Please design the bar that carries one end of a hanging clothes rack. There are two per rack, 40,000 a year.

Take the middle of the bar's length as datum. Five rods meet it at right angles, at 0, ±110 and ±220 mm. Each ends in a plastic socket with a 15.6 mm neck, which presses into the wall facing the rack, and a 6.6 mm stub, which presses in opposite. Neck and stub should sit at least 20 mm apart so that the socket can't tilt.

The bar hangs on two 3 mm cords at ±160 mm. Each ends in an 8 mm knot under a grommet with a 6.6 mm neck and a 12 mm flange. The customer must be able to put knot and grommet in from above and pull them up into place.

A 2 mm cap closes each end, and the rack is 500 mm wide over the caps. The worst load is 300 N, shared by the five rods. The room is steamy, and wet laundry touches the bar.

Stock 25.4 mm square aluminium tube with a 1.2 mm wall needs only sawing, drilling and powder coating. Its two side walls hold neck and stub far enough apart, and the coat keeps wet laundry off bare metal. Length is 500 less two caps, 496 mm.

The rack side has five 15.5 mm holes and the opposite wall five of 6.5 mm, a light press for the sockets.

For the cords, the top wall has a 6.5 mm hole at ±160 mm that runs into a 13 mm hole 9 mm further out. The 12 mm flange drops through the large hole, and the knot then draws the grommet up into the small one. The neck between them is 3.5 mm wide, so the cord slides across but a seated grommet cannot.

Each rod carries 60 N and puts half of it on this bar, so the bending moment is about 2 N·m at the middle. The stress is about 3 MPa there and at the keyholes, so the holes cost nothing that matters.

The part in CadQuery (millimetres):

```python
"""Side bar."""

import cadquery as cq

RACK_W = 500
BAR = 25.4
BAR_R, CAP_T = 1, 2
RODS, ROD_PITCH = 5, 110
CORD_Y = 160
BAR_WALL = 1.2
RETAINER_HOLE, STUB_HOLE = 15.5, 6.5  # in the bar's near and far wall
GROMMET_HOLE = 6.5
KNOT_HOLE, KNOT_OFF = 13, 9  # with the grommet's hole a keyhole, whose neck passes only the cord
BAR_L = RACK_W - 2 * CAP_T
BAR_IN = BAR - 2 * BAR_WALL

bar = (
    cq.Workplane("XY")
    .box(BAR, BAR_L, BAR)
    .edges("|Y")
    .fillet(BAR_R)
    .cut(cq.Workplane("XY").box(BAR_IN, BAR_L, BAR_IN))
)
for hole, side in ((RETAINER_HOLE, 1), (STUB_HOLE, -1)):
    bar = bar.cut(
        cq.Workplane("YZ")
        .rarray(ROD_PITCH, 1, RODS, 1)
        .circle(hole / 2)
        .extrude(side * BAR)
    )
for hole, y in ((GROMMET_HOLE, CORD_Y), (KNOT_HOLE, CORD_Y + KNOT_OFF)):
    bar = bar.cut(
        cq.Workplane("XY")
        .pushPoints([(0, -y), (0, y)])
        .circle(hole / 2)
        .extrude(BAR)
    )

result = bar
```
